The arm carries one geared rotor of a 112 g drone and folds by hand. Datum: rotor axis, at the joint with the gear cover below; x outward, y toward the folding side, z up, mm.

- Hinge post, 5.0 diameter, at (−78, 1.5); the body leaves z 2.45–9.7 for the arm there. It folds 110°. The body stops its sides 7.3 from the pivot when open and 4.3 when folded.
- A spring nose presses toward the pivot with 8 N, at 211° when open and 101° when folded, 5.8 from it. It must hold the arm on both stops.
- Motor 7 x 20, along x, front at −11.2, z 5.1; gives off 1 W. Two 0.8 leads with a plug 7 wide already on them run to the body.
- Crown gear, 18 diameter, top z 8. Upper bush 3 x 2 at z 8.35. The propeller's plate turns at z 14.4; its stem, 4.7 in diameter, reaches down to z 11.5 on a 1.5 shaft.
- Gear cover and motor cover fit from below, with 1.4 screws: the gear cover's at (−11.2, ±6.3) and (11.05, 0), the motor cover's at (−38, 0) and (−67.5, 0).

Landing: 15 N upward at x 3. Yearly need: 200,000.

Motor, gear and bush enter from below, so the arm is an ABS channel, open underneath, from a two-plate mould.

The beam is 11.6 x 11 mm with 0.9 mm walls. It steps down to 7 mm at the hinge, where the walls grow to 1.4 mm. There 15 N × 75 mm on about 30 mm³ gives 37 MPa, near the yield of ABS, so this needs a test. Spokes and a web tie the post's eye to the ring and walls.

The ring's rim is a cam of 6.3 mm radius that ends in a ramp at each seat. The spring nose on the ramp turns the arm onto its stop. A 1.1 mm slit lets the leads in sideways, since the plug would not pass.

Half-round cradles hold the motor, and six slots above it let heat out. The bush sits in ten flats that it crushes slightly, which spares a tight bore tolerance. A 21 mm round housing covers the gear.

The part in CadQuery (millimetres):

```python
"""Front left arm."""

import math
import cadquery as cq

SIDES = (1, -1)
WALL = 1.0
THIN = 0.9
DRAFT = 1
RIB_DRAFT = 0.6
CORNER, ROOT = 0.5, 0.3  # radii where walls meet on the inside, and at the roots of ribs and bosses
PILOT, PILOT_DEPTH = 1.1, 3.8
BOSS = 3.2
ARMS = {
    "front": dict(pivot=(21.5, -34.5), z=34.5, length=78, sweep=-31, fold=110, ramp=(55.5, 59.5)),
    "rear": dict(pivot=(24, 34.5), z=14, length=74, sweep=32, fold=-116, ramp=(51, 56)),
}
ARM_W, ARM_H = 11.6, 11
ROOT_LOW, ROOT_HIGH = 2.5, 9.5
ROOT_WEB, WEB_TAPER = 1.4, (18, 26)  # the side walls are thicker at the root; from the pivot
ROOT_OFFSET = 1.5  # the pivot lies toward the side to which the arm folds
RING_R, RING_BORE = 5.8, 9.5
CAM_R = 6.3
CAM_EDGE = 1.1
CAM_RUN = 12.5
CAM_RAMP = 33
POST_D = 5
POST_PLAY = 0.2
SPOKES, LOW_SPOKE = (33, 181), 270  # they tie the eye to the ring; the leads pass under the low one
TIE, LEAD_WAY = ((2.2, -2), (10, -6.4)), 5.6  # a web from the eye to the far wall, and the height of the leads' way under it
LEAD_SLOT, LEAD_SLIT = (190, 221), 1.1  # the leads rise through the slot, and are laid in sideways through the slit
TOP_STEP = (54, 58)  # from the rotor, on the folding side and the other
VENTS = ((13.6, 3.2), (19, 4), (25, 4))  # from the rotor, length
VENT_W, VENT_Y = 1.3, 2.5
HOUSING_R, CROWN_R, CROWN_TOP = 10.5, 9.3, 12.6
WELL_R, WELL_FLOOR = 3.3, 11.2
LUG_AT, LUG_D, LUG_Z, SOCKET_D = (-11.2, 6.3), 2.8, (2.8, 7.2), 3.6
KEY_ANGLE, KEY_R, KEY_W = 38, 11.4, 2.6
BAND = ((1, 10.2), (9.5, 9.3, 5), (13.5, 3.2, 3))
TAB_X, TAB_W, TAB_H, TAB_SCREW = 12.3, 4.8, 3.3, 11.05  # the housing's tab lies in a slot of the gear cover's band
BAND_TOP = 4
BAND_JOINT = 5.8
COVER_SCREW = 38  # from the rotor
BULKHEAD = 21  # from the pivot, where the folded arm meets its stop
ROOT_SCREW = 10.5  # from the pivot; its cross rib backs the open stop
MOTOR_D = 7
MOTOR_L = 20
MOTOR_X, MOTOR_Z = -11.2, 5.1
CRADLES = (-16.1, -29)
SHAFT_D = 1.5
BUSH_D, BUSH_L, BUSH_Z = 3, 2, (0.2, 8.35)
BUSH_PRESS = 0.06


def tan(degrees):
    return math.tan(math.radians(degrees))


def polar(r, degrees, centre=(0, 0)):
    return centre[0] + r * math.cos(math.radians(degrees)), centre[1] + r * math.sin(math.radians(degrees))


def flipped(points, side=-1):
    return [(side * p[0], *p[1:]) for p in points][::side]


def box(x0, x1, y0, y1, r=0):
    return [(x0, y0, r), (x1, y0, r), (x1, y1, r), (x0, y1, r)]


def bar(a, b, width):
    """The outline of a straight web from a to b."""
    square = math.degrees(math.atan2(b[1] - a[1], b[0] - a[0])) + 90
    return [polar(s * width / 2, square, p) for p, s in ((a, 1), (a, -1), (b, -1), (b, 1))]


def winding(points):
    return math.copysign(1, sum(a[0] * b[1] - a[1] * b[0] for a, b in zip(points, [*points[1:], points[0]])))


def inset(points, by):
    """The outline moved inward; the radii of its corners follow."""
    v = [cq.Vector(p[0], p[1]) for p in points]
    turn = winding(points)
    out = []
    for k, p in enumerate(points):
        a, b = (v[k] - v[k - 1]).normalized(), (v[(k + 1) % len(v)] - v[k]).normalized()
        q = v[k] + cq.Vector(-a.y - b.y, a.x + b.x) * (turn * by / (1 + a.dot(b)))
        r = max(p[2] - by * turn * math.copysign(1, a.cross(b).z), 0.2) if len(p) > 2 and p[2] else 0
        out.append((q.x, q.y, r))
    return out


def outline(points, plane="XY", at=0):
    """A closed wire through corners (x, y) or (x, y, radius), on a plane."""
    points = list(points)[::int(winding(points))]
    v = [cq.Vector(p[0], p[1]) for p in points]
    corners = []
    for k, p in enumerate(points):
        if len(p) < 3 or not p[2]:
            corners.append((v[k],))
            continue
        a, b = (v[k - 1] - v[k]).normalized(), (v[(k + 1) % len(v)] - v[k]).normalized()
        half = a.getAngle(b) / 2
        reach = p[2] / math.tan(half)
        corners.append((v[k] + a * reach, v[k] + (a + b).normalized() * (p[2] / math.sin(half) - p[2]), v[k] + b * reach))
    start = corners[0][0]
    wire = cq.Workplane(plane).workplane(offset=at).moveTo(start.x, start.y)
    for here, then in zip(corners, corners[1:] + corners[:1]):
        if len(here) == 3:
            wire = wire.threePointArc(here[1], here[2])
        if (then[0] - here[-1]).Length > 1e-5:
            wire = wire.lineTo(then[0].x, then[0].y)
    return wire.wire()


def prism(points, z0, z1, draft=0, plane="XY"):
    """Extrudes an outline from z0 to z1; it narrows on the way by the draft."""
    if not draft:
        return outline(points, plane, z0).extrude(z1 - z0)
    ends = [outline(points, plane, z0).val(), outline(inset(points, abs(z1 - z0) * tan(draft)), plane, z1).val()]
    return cq.Workplane(obj=cq.Solid.makeLoft(ends, True))


def rib(points, root, tip, draft=RIB_DRAFT):
    """A rib or slot that has this outline at its tip and widens toward its root."""
    return prism(inset(points, -abs(tip - root) * tan(draft)), root, tip, draft)


def post(places, d, root, tip, draft=RIB_DRAFT):
    """Round bosses or holes of diameter d at their tip, wider toward their root."""
    if not draft:
        return cq.Workplane("XY").workplane(offset=root).pushPoints(places).circle(d / 2).extrude(tip - root)
    wide = d / 2 + abs(tip - root) * tan(draft)
    low, high = (wide, d / 2) if root < tip else (d / 2, wide)
    cone = cq.Solid.makeCone(low, high, abs(tip - root), cq.Vector(0, 0, min(root, tip)), cq.Vector(0, 0, 1))
    return cq.Workplane("XY").pushPoints(places).eachpoint(lambda place: cone.moved(place))


def across(points, x0, x1):
    """Extrudes a side view (y, z) along x."""
    return prism(points, x0, x1, 0, "YZ")


def turned(points):
    """Revolves a half section (r, z) about z."""
    return outline(points, "XZ").revolve(360, (0, 0, 0), (0, 1, 0))


def creases(room):
    """The edges of a room that will form sharp inside corners."""
    found = []
    for solid in room.solids().vals():
        for edge in solid.Edges():
            faces = edge.ancestors(solid, "Face").Faces()
            if len(faces) != 2:
                continue
            middle = edge.positionAt(0.5)
            a, b = [face.normalAt(middle) for face in faces]
            # beside an outward edge, a step along one normal and back along the other leaves the solid
            if a.cross(b).Length > 0.3 and not solid.isInside(middle + (a - b) * 0.003):
                found.append(edge)
    return found


def detent_seats(end):
    """Where the leaf's nose lies on the ring, with the arm open and folded."""
    opened = 180 + abs(ARMS[end]["sweep"])
    return opened, opened - abs(ARMS[end]["fold"])


def arm_plan(end):
    """The beam and its ring from above. The leaf's nose rests on a ramp at each end of the cam, and so presses the arm against its stops."""
    half, length, (opened, shut) = ARM_W / 2, ARMS[end]["length"], detent_seats(end)
    ramp = polar(CAM_R - CAM_EDGE, CAM_RAMP + CAM_RUN)[0] + CAM_EDGE + 0.01
    relief = ramp - 0.45
    # tangents: direction from the pivot, distance, radius to the next one
    lines = [(270, half + ROOT_OFFSET, 1.5), (245, RING_R, 3), (opened + 15, RING_R, 0), (opened - CAM_RAMP, relief, 0), (opened + CAM_RAMP, ramp, CAM_EDGE),
             (opened - CAM_RUN, CAM_R, CAM_R - 0.1), (shut + CAM_RUN, CAM_R, CAM_EDGE), (shut - CAM_RAMP, ramp, 0.4), (shut + CAM_RAMP, relief, 0.4),
             (shut - 15, RING_R, 3), (60, RING_R, 2), (90, half - ROOT_OFFSET, 0)]
    corners = []
    for (a, p, r), (b, q, _) in zip(lines, lines[1:]):
        (ca, sa), (cb, sb) = polar(1, a), polar(1, b)
        det = ca * sb - sa * cb
        corners.append((-length + (p * sb - q * sa) / det, ROOT_OFFSET + (q * ca - p * cb) / det, r))
    return [(-6, -half), *corners, (-6, half)]


def underside(end):
    """The arm's lower edge in the side view (x, z), from the housing to the ring."""
    a, b = ARMS[end]["ramp"]
    return [(-a, 0), (-b, ROOT_LOW)]


def step_cutter(drop, shift):
    """Takes the top of the beam down to the root, along a slanted ramp."""
    a, b = TOP_STEP
    slant = math.degrees(math.atan2(b - a, ARM_W))
    side_view = [(1.2, ARM_H + 1 - drop), (-1.8, ROOT_HIGH - drop), (-45, ROOT_HIGH - drop), (-45, ARM_H + 1 - drop)]
    return outline(side_view, "XZ", -25).extrude(50).rotate((0, 0, 0), (0, 0, 1), -slant).translate((-(a + b) / 2 + shift, 0, 0))


def arm_screws(end):
    """x of the cover's screws and the height of the cover there."""
    return [(-COVER_SCREW, 0), (-ARMS[end]["length"] + ROOT_SCREW, ROOT_LOW)]


LUGS = [(LUG_AT[0], s * LUG_AT[1]) for s in SIDES]
SCREW_SEAT = 1.3  # depth of the pockets for the screw heads


def key_plan(side):
    """One of the two keys on the housing that clock the gear cap."""
    half, angle = KEY_W / 2, side * KEY_ANGLE
    return [(*polar(y, angle + 90, polar(x, angle)), 0.3) for x, y, _ in box(HOUSING_R - 0.8, KEY_R, -half, half)]


def band_plan(end):
    """The thin ends of the band round the housing, from above; the rest of it is on the gear cover."""
    (x0, y0), (x1, y1) = BAND[0], BAND[1][:2]
    y = y0 + (y1 - y0) * (end - x0) / (x1 - x0)
    return [(x0, -y0), (end, -y), (end, y), (x0, y0)]


def tab_plan():
    return box(HOUSING_R - 0.8, TAB_X, -TAB_W / 2, TAB_W / 2, 0.3)


def channel(end):
    """The inside of the beam from above."""
    root, half = -ARMS[end]["length"], ARM_W / 2
    side = [(-5, half - THIN), (root + WEB_TAPER[1], half - THIN), (root + WEB_TAPER[0], half - ROOT_WEB), (root + 1.6, half - ROOT_WEB)]
    return [*side, *[(x, -y) for x, y in side[::-1]]]


BUSH_SEAT = [polar((BUSH_D - BUSH_PRESS) / 2 / math.cos(math.radians(18)), 36 * k) for k in range(10)]
EYE_OUTSIDE = POST_D + POST_PLAY + 2 * THIN


def lead_slit(end):
    ring, angle = (-ARMS[end]["length"], ROOT_OFFSET), detent_seats(end)[0] + 4.5
    return bar(polar(RING_BORE / 2 - 0.5, angle, ring), polar(CAM_R, angle, ring), LEAD_SLIT)


def motor_bed(x0, x1, d):
    return cq.Workplane("XY").cylinder(abs(x1 - x0), d / 2).rotate((0, 0, 0), (0, 1, 0), 90).translate(((x0 + x1) / 2, 0, MOTOR_Z))


def arm(end):
    """An arm that folds toward +y: a channel, open below, from the gear housing to the ring."""
    length = ARMS[end]["length"]
    ring, half = (-length, ROOT_OFFSET), ARM_W / 2
    inner, ceiling = HOUSING_R - THIN, ARM_H - THIN

    beam = prism(arm_plan(end), 0, ARM_H, DRAFT)
    for side in SIDES:  # soft top edges
        y = half - ARM_H * tan(DRAFT)
        edge = [(y + 0.5, ARM_H + 0.5), (y - 1, ARM_H + 0.5), (y - 1, ARM_H + 0.03), (y + 0.03, ARM_H + 0.03, 0.8), (y + 0.05, ARM_H - 1.1), (y + 0.5, ARM_H - 1.1)]
        beam = beam.cut(across(flipped(edge, side), -TOP_STEP[1] - 3, 0))
    beam = beam.cut(step_cutter(0, 0))

    room = (
        prism(channel(end), -0.5, ceiling, DRAFT)
        .union(post([ring], RING_BORE, -0.5, ROOT_HIGH - THIN, DRAFT))
        .cut(step_cutter(THIN, 1.8))
        .union(turned([
            (0, -0.5), (inner + 0.02, -0.5), (inner - 0.2, ceiling), (CROWN_R - THIN - 0.1, ceiling), (CROWN_R - THIN - 0.2, CROWN_TOP - THIN, CORNER),
            (WELL_R + THIN + 0.1, CROWN_TOP - THIN, CORNER), (WELL_R + THIN, ceiling), (BUSH_D / 2 + WALL + 0.05, ceiling),
            (BUSH_D / 2 + WALL, BUSH_Z[1] + 0.15), (0, BUSH_Z[1] + 0.15)]))
        .cut(post([ring], EYE_OUTSIDE, ARM_H, -1))
    )
    for angle, low in (*((a, -1) for a in (*SPOKES, detent_seats(end)[1])), (LOW_SPOKE, LEAD_WAY)):
        room = room.cut(rib(bar(polar(3, angle, ring), polar(7, angle, ring), ROOT_WEB), ARM_H, low))
    (x0, y0), (x1, y1) = ((ring[0] + x, ring[1] + y) for x, y in TIE)
    room = (
        room.cut(rib(bar((x0, y0), (x1, y1), ROOT_WEB), ARM_H, LEAD_WAY))
        .cut(rib(bar((x0, y0), ((3 * x0 + 2 * x1) / 5, (3 * y0 + 2 * y1) / 5), ROOT_WEB - 0.2), ARM_H, ROOT_LOW + 1.4))
        .cut(rib(box(-length + ROOT_SCREW - THIN / 2, -length + ROOT_SCREW + THIN / 2, -half, half), ARM_H, LEAD_WAY + 0.6))
    )
    for x in (*CRADLES, MOTOR_X + 0.5):
        room = room.cut(rib(box(x - THIN / 2, x + THIN / 2, -half, half), ARM_H, MOTOR_Z))
    room = (
        room.cut(rib(box(MOTOR_X - MOTOR_L - 1.05, MOTOR_X - MOTOR_L - 0.1, -half, half), ARM_H, MOTOR_Z + 2))
        .cut(rib(box(-length + BULKHEAD - 0.6, -length + BULKHEAD + 0.6, -half, half), ARM_H, MOTOR_Z + 1.2))
    )
    for x, z in arm_screws(end):
        room = room.cut(post([(x, 0)], BOSS, ARM_H, z + SCREW_SEAT + WALL))
    room = room.newObject([edge for edge in creases(room) if edge.BoundingBox().zmax > ROOT_HIGH - THIN - 0.1]).fillet(CORNER)

    part = beam.union(turned([
        (0, 0), (HOUSING_R, 0), (HOUSING_R - 0.2, ARM_H + 0.3, 0.6), (CROWN_R + 0.05, ARM_H + 0.3, ROOT), (CROWN_R, CROWN_TOP, 0.8),
        (WELL_R + 0.1, CROWN_TOP), (WELL_R, WELL_FLOOR, ROOT), (0, WELL_FLOOR)]))
    lug = turned([(0, LUG_Z[0]), (LUG_D / 2, LUG_Z[0]), (LUG_D / 2 - 0.06, LUG_Z[1], 0.5), (0, LUG_Z[1])])
    for x, y in LUGS:
        part = part.union(lug.translate((x, y, 0)))
    for side in SIDES:
        part = part.union(prism(key_plan(side), 0, LUG_Z[1] - 0.6, RIB_DRAFT))
    part = (
        part.union(prism(tab_plan(), 0, TAB_H, RIB_DRAFT))
        .union(prism(band_plan(BAND_JOINT - 0.1), 0, BAND_TOP, RIB_DRAFT))  # the band runs out on the housing
        .cut(room)
    )
    low = underside(end)
    part = (
        part.cut(prism([(low[0][0] + 1, -1), (low[0][0], 0), low[1], (-length - 15, ROOT_LOW), (-length - 15, -1)], -15, 15, 0, "XZ"))
        .cut(post(LUGS, SOCKET_D + 0.15, -0.5, LUG_Z[0]))
        .cut(post(LUGS, PILOT, LUG_Z[0] - 0.1, LUG_Z[0] + PILOT_DEPTH - 0.2, 0))
    )
    for x, z in arm_screws(end):
        part = part.cut(post([(x, 0)], PILOT, z + 1, z + SCREW_SEAT + WALL + PILOT_DEPTH - 0.2, 0))
    part = (
        part.cut(post([ring], POST_D + POST_PLAY, 0, ARM_H))
        .cut(post([(TAB_SCREW, 0)], PILOT, -0.1, TAB_H + 0.1, 0))
        .cut(prism(BUSH_SEAT, BUSH_Z[1], BUSH_Z[1] + BUSH_L))
        .cut(post([(0, 0)], SHAFT_D + 0.5, BUSH_Z[1], CROWN_TOP, 0))
        .cut(motor_bed(MOTOR_X - MOTOR_L - 0.02, MOTOR_X - 0.02, MOTOR_D))
        .cut(motor_bed(MOTOR_X - 0.1, MOTOR_X + 1.2, 4))
    )
    slot = (
        cq.Workplane("XY")
        .workplane(offset=ROOT_HIGH - 2)
        .center(*ring)
        .circle(RING_BORE / 2 - 0.02)
        .circle(EYE_OUTSIDE / 2 + 0.13)
        .extrude(3)
        .intersect(outline([ring, *(polar(12, a, ring) for a in LEAD_SLOT)], at=ROOT_HIGH - 2).extrude(3))
    )
    part = part.cut(slot).cut(rib(lead_slit(end), 0, ARM_H))
    for x, long in VENTS:
        vents = cq.Workplane("XY").workplane(offset=ceiling - 0.1).pushPoints([(-x, s * VENT_Y) for s in SIDES])
        part = part.cut(vents.slot2D(long, VENT_W).extrude(1.5))
    return part


result = arm("front")
```
